- Keeps motor vibration out of a drone's filming camera. It lies between the camera's rigid foot and the top plate.
- Datum: craft centre line, y negative to the nose.
- The foot's flat underside has these corners, mirrored about the centre line: (7.5, -40), (7.5, -56), (12.3, -56), (13.1, -44), (13.1, -40), (2, -31.5). All are rounded to 1 mm.
- Three M2 screws pass through at (±10.2, -42) and (0, -34.5).
- The screws are 16 mm long, and everything else in the stack takes 14.2 mm of that.
- Under the plate, each nut and its steel washer bear on a silicone washer 5 mm across, squeezed from 1.5 to 1.2 mm. The plate's holes are 2.7 mm, so the screws stand clear of it.
- A hand may push the camera back with 20 N; the foot should rock and return.
- Outdoor temperatures, and 60 C in storage.
- 100 a year.

The screw length leaves 16 - 14.2 = 1.8 mm for this layer, so I take 1.5 mm sheet. Silicone stays springy from frost to a hot van, and it returns after a push.

The pad covers the foot's whole underside. The camera is tall and its screws are close together, so the foot needs support right out to the toes and the tail; three small rings alone would let it rock much further. The broad area also means that the nuts squeeze the pad only slightly, to about 1.45 mm.

The three holes are 2.3 mm, which locates the pad on its screws. With one outline and three holes it is a laser job, and needs no cutting die.

The model, in FreeCAD:

```python
"""Foot damper."""

import math

import FreeCAD as App
import Part
from FreeCAD import Vector

M2_CLEAR = 2.3
END_X = 12.3
SCREW_PAD_R = 2.9
FORK_X, FORK_Y = 7.5, -40  # half the width, and the rear edge, of the notch between the toes
TOE_Y = -56
FOOT_HOLES = [(10.2, -42), (-10.2, -42), (0, -34.5)]
DAMPER_T = 1.5


def rounded_polygon(points, radius):
    points = [Vector(x, y, 0) for x, y in points]
    corners = []
    for i, p in enumerate(points):
        to_last = (points[i - 1] - p).normalize()
        to_next = (points[(i + 1) % len(points)] - p).normalize()
        half_angle = to_last.getAngle(to_next) / 2
        setback = radius / math.tan(half_angle)
        inward = (to_last + to_next).normalize()
        middle = p + inward * (radius / math.sin(half_angle) - radius)
        corners.append((p + to_last * setback, middle, p + to_next * setback))
    edges = []
    for i, (start, middle, end) in enumerate(corners):
        edges.append(Part.LineSegment(corners[i - 1][2], start).toShape())
        edges.append(Part.Arc(start, middle, end).toShape())
    return Part.Face(Part.Wire(edges))


def foot_sole():
    (ear_x, ear_y), tail_y = FOOT_HOLES[0], FOOT_HOLES[2][1]
    edge = ear_x + SCREW_PAD_R
    half = [(FORK_X, FORK_Y), (FORK_X, TOE_Y), (END_X, TOE_Y), (edge, ear_y - 2), (edge, ear_y + 2), (2, tail_y + 3)]
    return rounded_polygon(half + [(-x, y) for x, y in half[::-1]], 1)


sole = foot_sole()
damper = sole.extrude(Vector(0, 0, DAMPER_T))
for x, y in FOOT_HOLES:
    damper = damper.cut(Part.makeCylinder(M2_CLEAR / 2, DAMPER_T, Vector(x, y, 0)))

result = damper
Part.show(result)
```
